This case holds a vacuum pump's litre of oil, calms the exhaust gas and houses its mist filter. Build 3,000 a year. Coordinates in mm: x outward from the pump's gasket, y rearward from the inlet's axis, z up from the bore's axis.

- Pump: M8 studs at y ±36.5, z 70 and −51; gas arrives within y ±28, z −17 to 40; oil feed y 39, z 17; filter return y −12, z −30
- The exhaust reed reaches z 25 and must run under oil
- Front fittings, y −93.5: exhaust M24×1.5 at x 21.2, z 109; filter cap M55×2 at x 70.2, z 74; cover with sight glass, 98 × 106, at x 54.2, z −13
- Filter: 50 diameter, 28 neck seated at y 96, drawn out forwards
- Feet: M6 at x 92.2, y −57 and 113, z −65
- Inverter box: from y 140; M4 at x −6.2, y 123, z 112

A clogged filter means 0.5 bar gauge, with hot oil.

Three spaces share one casting: a sump below, a filter chamber above a shelf, and a duct that rises behind the filter's bulkhead. No steel core could be drawn from that, so a sand core forms the inside and a metal die the outside, with 2° draft. A356 casts well this way and keeps the case light.

A litre stands about 1,000,000 / (94 × 211) = 50 mm deep, which brings the level to the sight glass. The gas window's sill is at z 28, so a pool stays over the reed while the pump runs. A baffle behind the window catches the oil thrown through it.

The walls are 4.5 mm. At 0.5 bar the side wall, about 101 mm high between floor and shelf, sees 0.05 × 101² / (2 × 4.5²) = 13 MPa. The front wall is 10 mm, for the threads. Ribs outside add cooling surface.

Oil feed and filter return run in grooves cast into the pump's pad. The gasket closes them, which saves long drillings. Two rails guide the filter to its seat.

CAD program (CadQuery, mm):

```python
"""Oil case. Here x = 0 is the die's parting plane, 61.2 outward from the pump's gasket; y and z are as in the brief."""

import math
import cadquery as cq

X, Y, Z = cq.Vector(1, 0, 0), cq.Vector(0, 1, 0), cq.Vector(0, 0, 1)


class Holes:
    """Like holes: their mouths, way in, size and depth. With a pitch they are tapped."""

    def __init__(self, at, along, d, depth, pitch=0, through=False):
        self.at, self.along, self.d, self.depth = at, along, d, depth
        self.pitch, self.through = pitch, through


def polar(r, angle):
    return r * math.cos(math.radians(angle)), r * math.sin(math.radians(angle))


def slope(angle):
    return math.tan(math.radians(angle))


ECCENTRIC = 10
SEAL_ANGLE = 45
SX, SZ = polar(ECCENTRIC, SEAL_ANGLE)
BODY_AT = cq.Vector(0, 0, 90)
REAR = 86
INLET_X = -3
BODY_FOOT = (-51.5, 0, -65)
FOOT_SEAT = 22
FLANGE = 102
FLANGE_HALF = 49
FLANGE_LOW = -61
FLANGE_HIGH = 79
STUDS = [(y, z) for z in (70, -51) for y in (-36.5, 36.5)]
CHEST_W = 56
SILL = 28
WINDOW_H = 12
FEED = (39, 17)
RETURN = (-12, -30)  # the closed cell sucks the filter's oil back through a jet
STUB_THREAD = 24
STUB_SEAL = (27, 1.5)  # counterbore round the O-ring in its thread relief; the collar seats on the case
CASE_AT = cq.Vector(164, 0, BODY_AT.z)
DIE_DRAFT, WALL, FLOOR, FRONT_WALL = 2, 4.5, 6.5, 10
GASKET = 0.8
CASE_LEFT, CASE_RIGHT, CASE_FRONT, CASE_REAR, CASE_LOW, CASE_TOP = -58, 45, -93.5, 132.5, -67.5, 133
PAD, PAD_STOCK, CAST_FRONT = FLANGE + GASKET - CASE_AT.x, 1.5, CASE_FRONT - 4
RIB_H, RIB_W, RIB_YS, SPINE = 2, 4, [112.5 - 30 * k for k in range(7)], 8
SIDE_FINS, SIDE_FIN_ANGLE = [(85, 108 - 15.5 * k) for k in range(10)], 26
SHELF, BULKHEAD = 45, 96  # filter chamber
RETURN_WAY, FEED_WAY = [(-20, SHELF + 2.5), (-39, SHELF + 2.5), (-39, RETURN[1]), RETURN], [(FEED[0], -35), FEED]  # grooves cast in the pad
WAY_W, WAY_DEEP, WEEP = 5, 3, (0, -13)  # the weep hole empties the reed's pool at an oil change
CAP_X = 9
CAP_Z = 74
CAP_THREAD = 55
CAP_PITCH = 2
CAP_SEAL = (60.4, 1.5)
FILTER_D = 50
FILTER_NECK = 28
RAIL_XS, RAIL_H, RAIL_END = (CAP_X - 14.5, CAP_X + 14.5), 9, 80  # two bored rails carry it to its seat
FILTER_BORE = [(d / 2, y) for d, *ends in ((CAP_SEAL[0], CASE_FRONT, CASE_FRONT + CAP_SEAL[1]),
                                           (CAP_THREAD, CASE_FRONT + CAP_SEAL[1], CASE_FRONT + FRONT_WALL + 3),
                                           (CAP_THREAD - CAP_PITCH, CASE_FRONT + FRONT_WALL + 3),
                                           (FILTER_D + 1, CASE_FRONT + FRONT_WALL + 10, BULKHEAD),
                                           (FILTER_NECK + 2, BULKHEAD), (FILTER_NECK, BULKHEAD + 1.8, BULKHEAD + 10)) for y in ends]
STUB_X, STUB_Z = INLET_X + 127 - CASE_AT.x, 199 - CASE_AT.z
COVER_X = -7
COVER_Z = -13
OPENING = (60, 93, 8)
COVER_SCREWS = [(x, z) for x in (-41, 41) for z in (-44, 0, 44)]
MOTOR_AT = BODY_AT + cq.Vector(SX, REAR, SZ)
TERMINAL_X = 83
TERMINAL_Y = 83
SPACER_T = 5
SHEET = 1.5
LEADS = (29, 52)
BOX_AT = MOTOR_AT + cq.Vector(TERMINAL_X + SPACER_T, TERMINAL_Y - LEADS[0], -LEADS[1])
EAR_SCREW = (-17, 157)
EAR_BOSS = BOX_AT + cq.Vector(SHEET, *EAR_SCREW) - CASE_AT
CASE_HOLES = dict(
    studs=Holes([(PAD, y, z) for y, z in STUDS], X, 8, 16, 1.25),
    feed=Holes([(PAD, *FEED_WAY[0])], X, 6, 10, 0, True),
    weep=Holes([(PAD, *WEEP)], X, 1.5, 10, 0, True),
    drip=Holes([(PAD, *RETURN_WAY[0])], X, 2.5, 10, 0, True),
    ear=Holes([EAR_BOSS], X, 4, 8, 0.7),
    cover=Holes([(COVER_X + x, CASE_FRONT, COVER_Z + z) for x, z in COVER_SCREWS], Y, 6, 12, 1),
    stub=Holes([(STUB_X, CASE_FRONT, STUB_Z)], Y, STUB_THREAD, 16, 1.5, True),
    feet=Holes([(31, y, BODY_FOOT[2]) for y in (-57, 113)], Z, 6, 12, 1))


def on(point, way):
    """The plane whose z axis points along way."""
    return cq.Plane(point, Y if abs(way.x) > 0.01 else X, way)


def block(x0, x1, y0, y1, z0, z1):
    return cq.Workplane("XY").box(x1 - x0, y1 - y0, z1 - z0).translate(((x0 + x1) / 2, (y0 + y1) / 2, (z0 + z1) / 2))


def rod(at, along, d, length):
    return cq.Workplane(on(at, along)).circle(d / 2).extrude(length)


def rounded(w, h, r, at=(0, 0)):
    return cq.Sketch().push([at]).rect(w, h).reset().vertices().fillet(r)


def turned(profile):
    return cq.Workplane("XZ").polyline(profile).close().revolve(360, (0, 0, 0), (0, 1, 0)).val()


def drill(body, *groups):
    """The drill goes three pitches past a blind thread."""
    for h in groups:
        r, core, end = h.d / 2, (h.d - h.pitch) / 2, h.depth + 3 * h.pitch
        tip = [(core, h.depth), (core, end), (0, end + core * slope(20))] if h.pitch and not h.through else [(0, h.depth)]
        tool = turned([(0, 0), (r, 0), (r, h.depth), *tip])
        for p in h.at:
            body = body.cut(tool.moved(cq.Location(on(p, h.along))))
    return body


def shell(x0, x1, y0, y1, z0, z1, edge=4):
    """A rounded block that narrows both ways from a parting plane."""
    outline = rounded(y1 - y0, z1 - z0, edge + 2.5, ((y0 + y1) / 2, (z0 + z1) / 2))
    left = cq.Workplane("YZ").placeSketch(outline).extrude(x0, taper=DIE_DRAFT).faces("<X").edges().fillet(edge)
    right = cq.Workplane("YZ").placeSketch(outline).extrude(x1, taper=DIE_DRAFT).faces(">X").edges().fillet(edge)
    return left.union(right)


def case_crown():
    """The spine and the ribs to its left, between sunk panels."""
    edges = [CASE_REAR + 10, *RIB_YS[:-1], CASE_FRONT + 3]
    crown = shell(CASE_LEFT + 0.5, SPINE + 2, CAST_FRONT + 0.3, CASE_REAR - 0.3, CASE_TOP - 20, CASE_TOP + RIB_H, 5)
    top = cq.Plane((0, 0, CASE_TOP), (1, 0, slope(DIE_DRAFT)), (-slope(DIE_DRAFT), 0, 1))
    for rear, front in zip(edges, edges[1:]):
        panel = rounded(70, rear - front - RIB_W, 3.5, (1 - SPINE - 35, (rear + front) / 2))
        crown = crown.cut(cq.Workplane(top).workplane(offset=RIB_H + 0.2).placeSketch(panel).extrude(-RIB_H - 0.7, taper=30))
    return crown


def case_rib():
    """One of the ribs that run from the spine over the right side."""
    sections = []
    for y, rise in ((-RIB_W / 2 - 1.8, -0.5), (-RIB_W / 2, RIB_H - 0.1), (RIB_W / 2, RIB_H - 0.1), (RIB_W / 2 + 1.8, -0.5)):
        x, top, fall = CASE_RIGHT + rise, CASE_TOP + rise, (CASE_RIGHT + rise) * slope(DIE_DRAFT)
        section = (
            cq.Sketch()
            .polygon([(0, CASE_LOW + 6), (x, CASE_LOW + 6 + fall), (x, top - fall), (0, top), (0, CASE_LOW + 6)])
            .vertices(cq.selectors.NearestToPointSelector((x, top - fall, 0)))
            .fillet(4 + rise)
        )
        sections.append(section.moved(cq.Location((0, 0, y))))
    return cq.Workplane("XZ").placeSketch(*sections).loft(ruled=True)


def case_casting():
    """The outside of the case as cast."""
    casting = (
        shell(CASE_LEFT, CASE_RIGHT, CAST_FRONT, CASE_REAR, CASE_LOW, CASE_TOP)
        .union(case_crown())
        .union(shell(-SPINE, SPINE, CASE_REAR - 15, CASE_REAR + 1, CASE_LOW + 5, CASE_TOP + 1, 1.5))
    )
    rib = case_rib()
    for y in (*RIB_YS, CASE_FRONT + 2.5):
        casting = casting.union(rib.translate((0, y, 0)))
    side = cq.Workplane("YZ", origin=(CASE_LEFT + 1, 0, 0))
    casting = casting.union(side.pushPoints(SIDE_FINS).slot2D(70, 6, -SIDE_FIN_ANGLE).extrude(-5.5, taper=18))
    flange = rounded(2 * FLANGE_HALF + 2, FLANGE_HIGH - FLANGE_LOW + 1, 6, (0, (FLANGE_LOW + FLANGE_HIGH) / 2))
    casting = casting.union(
        cq.Workplane("YZ", origin=(CASE_LEFT + 1, 0, 0))
        .placeSketch(flange)
        .extrude(PAD - PAD_STOCK - CASE_LEFT - 1, taper=5)
    )
    for a, b in [*zip(RETURN_WAY, RETURN_WAY[1:]), FEED_WAY]:
        angle = math.degrees(math.atan2(b[1] - a[1], b[0] - a[0]))
        casting = casting.cut(
            cq.Workplane("YZ", origin=(PAD - PAD_STOCK, (a[0] + b[0]) / 2, (a[1] + b[1]) / 2))
            .slot2D(math.dist(a, b) + WAY_W, WAY_W, angle)
            .extrude(PAD_STOCK + WAY_DEEP, taper=10)
        )
    return (
        casting
        .union(cq.Solid.makeCone(10, 9, 10, cq.Vector(CASE_LEFT + 4, 101, 116), -X))  # spare port, left shut
        .union(cq.Solid.makeCone(6.6, 7.3, 14.5, EAR_BOSS, X))
    )


def case_room(prints=1):
    """The sand core: sump, rising duct and filter chamber, with its prints."""
    left, right, front, low, top = CASE_LEFT + WALL, CASE_RIGHT - WALL, CASE_FRONT + FRONT_WALL, CASE_LOW + FLOOR, CASE_TOP - WALL
    room = (
        shell(left, right, front, CASE_REAR - WALL, low, top, 3)
        .cut(block(-70, 70, CASE_FRONT, BULKHEAD + WALL, SHELF - WALL, SHELF))
        .cut(block(-70, 70, BULKHEAD - 1.5, BULKHEAD + WALL + 2, SHELF - WALL, CASE_TOP))
    )
    for x in RAIL_XS:
        room = room.cut(block(x - WALL / 2, x + WALL / 2, CASE_FRONT, RAIL_END, SHELF, SHELF + RAIL_H))
    room = room.cut(block(-26, -26 + WALL, -45, 45, -5, SHELF))  # baffle before the window
    for name, d, length in (("studs", 16, 24), ("cover", 13, 19), ("feet", 14, 19)):
        for mouth in CASE_HOLES[name].at:
            room = room.cut(rod(mouth, CASE_HOLES[name].along, d, length))
    opening = (
        cq.Workplane("XZ", origin=(0, CAST_FRONT - prints, 0))
        .placeSketch(rounded(*OPENING, (COVER_X, COVER_Z)))
        .extrude(-prints - 20)
    )
    window = (
        cq.Workplane("YZ", origin=(PAD - 1.5 - prints, 0, 0))
        .placeSketch(rounded(CHEST_W, WINDOW_H, 5, (0, SILL + WINDOW_H / 2)))
        .extrude(prints + 12)
    )
    return (
        room
        .union(rod((CAP_X, BULKHEAD - 5, CAP_Z), Y, FILTER_NECK - 4, 15))
        .union(rod((CAP_X, CAST_FRONT - prints, CAP_Z), Y, CAP_THREAD - 6, prints + 20))
        .union(opening)
        .union(window)
    )


filter_bore = turned([(0, CASE_FRONT), *FILTER_BORE, (0, FILTER_BORE[-1][1])])
part = (
    case_casting()
    .cut(case_room())
    .intersect(block(-80, 60, CASE_FRONT, 140, -80, 140))
    .cut(block(PAD - 5, PAD, -FLANGE_HALF - 2, FLANGE_HALF + 2, FLANGE_LOW - 5, FLANGE_HIGH + 5))
    .cut(rod(CASE_HOLES["stub"].at[0], Y, *STUB_SEAL))
    .cut(filter_bore.moved(cq.Location(on((CAP_X, 0, CAP_Z), Y))))
)
for foot in CASE_HOLES["feet"].at:
    part = part.cut(rod(foot, -Z, FOOT_SEAT, 5))

result = drill(part, *CASE_HOLES.values())
```
